Each compass has two places where fingers tighten an M3 thread, and one design should serve both: 60,000 a year.

1. On the setting screw it bears on a steel collar, 6.0 mm across its face with a 3.1 mm bore. The load is about 3 N while turning and 33 N at worst. It must stay where it is left.
2. On the pencil clamp it bears on a soft cast leg round a 3.2 mm hole, and must pull 100 N when finger-tight. The stem stands 7.8 mm out of the leg, and the nut needs at least 1 mm of that to slacken.

Keep within 12 mm diameter and 6 mm thickness, since the other leg closes over the clamp. Either face may end up against the work. Expect dust and sweaty fingers.

With 60,000 to make, the nut should come complete off a bar lathe: 11SMnPb30, turned, tapped, knurled and parted, then blackened.

The clamp sets the grip. A pull of 100 N takes about 0.2 × 3 × 100 = 60 N·mm. On a rim 9.7 mm over the teeth that is 6 N from finger and thumb, which is easy with a diamond knurl.

Both faces are alike, so it can go on either way round. Each is coned back 0.55 mm to a flat 5.5 mm across. The flat lies wholly on the 6.0 mm collar, and the knurl stays clear of the work. On the soft leg, 100 N over the ring outside the 3.2 mm hole is about 6 MPa.

The thickness of 4.2 mm gives eight turns of thread and leaves 3.6 mm of stem for slackening. The thread's lead angle is 3.4°, so friction holds the setting.

The model, in FreeCAD:

```python
"""Thumb nut. A knurled rim between two shallow cones."""

from math import pi
import FreeCAD as App
import Part
from FreeCAD import Vector

KNURL_PITCH, KNURL_LONG, KNURL_H, KNURL_ROOT = 0.9, 1.2, 0.25, 0.08
THREAD_D = 3
NUT_D, NUT_T, NUT_CONE, NUT_FACE_D = 9.4, 4.2, 0.55, 5.5


def turned(*profile):
    points = [Vector(x, 0, z) for x, z in profile]
    face = Part.Face(Part.makePolygon(points + points[:1]))
    return face.revolve(Vector(0, 0, 0), Vector(0, 0, 1), 360)


def knurl(d, start, end):
    """Diamond teeth raised on a grip of diameter d. They stand on its root diameter."""
    count, rows = round(pi * d / KNURL_PITCH), round(2 * (end - start) / KNURL_LONG)
    root, step = d / 2 - KNURL_ROOT, (end - start) / rows

    def diamond(x, size):
        return Part.makePolygon([
            Vector(x, size * u * pi * root / count, size * v * step)
            for u, v in ((1, 0), (0, 1), (-1, 0), (0, -1), (1, 0))
        ])

    tooth = Part.makeLoft([diamond(root - 0.06, 0.97), diamond(root + KNURL_H, 0.2)], True, True)
    teeth = []
    for row in range(1, rows):
        for k in range(count):
            placed = tooth.copy()
            placed.Placement = App.Placement(
                Vector(0, 0, start + row * step),
                App.Rotation(Vector(0, 0, 1), (k + row / 2) * 360 / count),
            )
            teeth.append(placed)
    return teeth


r, face, bore = NUT_D / 2 - KNURL_ROOT, NUT_FACE_D / 2, THREAD_D / 2
nut = turned((bore, 0), (face, 0), (r, NUT_CONE), (r, NUT_T - NUT_CONE), (face, NUT_T), (bore, NUT_T))
teeth = knurl(NUT_D, NUT_CONE, NUT_T - NUT_CONE)

result = nut.fuse(teeth)
Part.show(result)
```
